A manipulator's boom hinges on a 20 mm pin held by a pair of these parts, one on each side of a steel upright. From the pin's axis, the upright's front face is 65 mm back and its rear face 115 mm back; its top is 25 mm up. It is a hollow section 60 mm wide with 6 mm corner radii. The boom's hinge fills the same 60 mm between the pair, less a little play. If a load snags, the pin can bring 6 kN in any direction, shared by the two. They work indoors in dust, painted. At 200 machines a year, 400 are needed.

Each ear is a bracket with 3 kN at its end, 65 mm from its support. A flat plate on the upright's side does that, with no bends, because the hinge is as wide as the upright.

I take 8 mm S235, 50 mm high. At the upright's front face the stress is 3,000 x 65 / (8 x 50² / 6) = 59 MPa, and the pin presses on its hole with 3,000 / (20 x 8) = 19 MPa.

The plate runs back 109 mm from the pin. It laps the upright by 44 mm and stops where the rear corner's radius begins, so its end still lies on flat steel. The weld there runs onto the curve, which drops 1.5 mm under a 4 mm leg, and the bead must fill that too. The front is a 25 mm radius about the pin, which leaves 15 mm round the finished hole.

Laser cutting gives outline and hole in one go. Welding shifts the pair, so the holes are reamed in line afterwards. A hole cut at its finished 20 mm would leave the reamer nothing to cut, so the laser cuts it at 18 mm, and after welding the pair is drilled out and reamed to 20 mm. That cleans up a hole that stands up to 1 mm off the line.

The part in FreeCAD (millimetres):

```python
"""Boom ear."""

import FreeCAD as App
import Part
from FreeCAD import Vector

BAR_H = 50
UPRIGHT_H = 50
UPRIGHT_R = 6
UPRIGHT_X = 385
HINGE_X = 475
UPRIGHT_BACK = UPRIGHT_X - UPRIGHT_H / 2
EAR_T = 8
PIVOT_PIN_D = 20
HOLE_D = PIVOT_PIN_D - 2  # as cut; after welding the pair is drilled out and reamed in line to the pin's 20
high = BAR_H
long = HINGE_X - UPRIGHT_BACK - UPRIGHT_R

bottom_right = Vector(0, -high / 2, 0)
top_right = Vector(0, high / 2, 0)
top_left = Vector(-long, high / 2, 0)
bottom_left = Vector(-long, -high / 2, 0)

outline = Part.Wire([
    Part.Arc(bottom_right, Vector(high / 2, 0, 0), top_right).toShape(),
    Part.LineSegment(top_right, top_left).toShape(),
    Part.LineSegment(top_left, bottom_left).toShape(),
    Part.LineSegment(bottom_left, bottom_right).toShape(),
])
ear = Part.Face(outline).extrude(Vector(0, 0, EAR_T))
hole = Part.makeCylinder(HOLE_D / 2, EAR_T + 2, Vector(0, 0, -1))

result = ear.cut(hole)
Part.show(result)
```
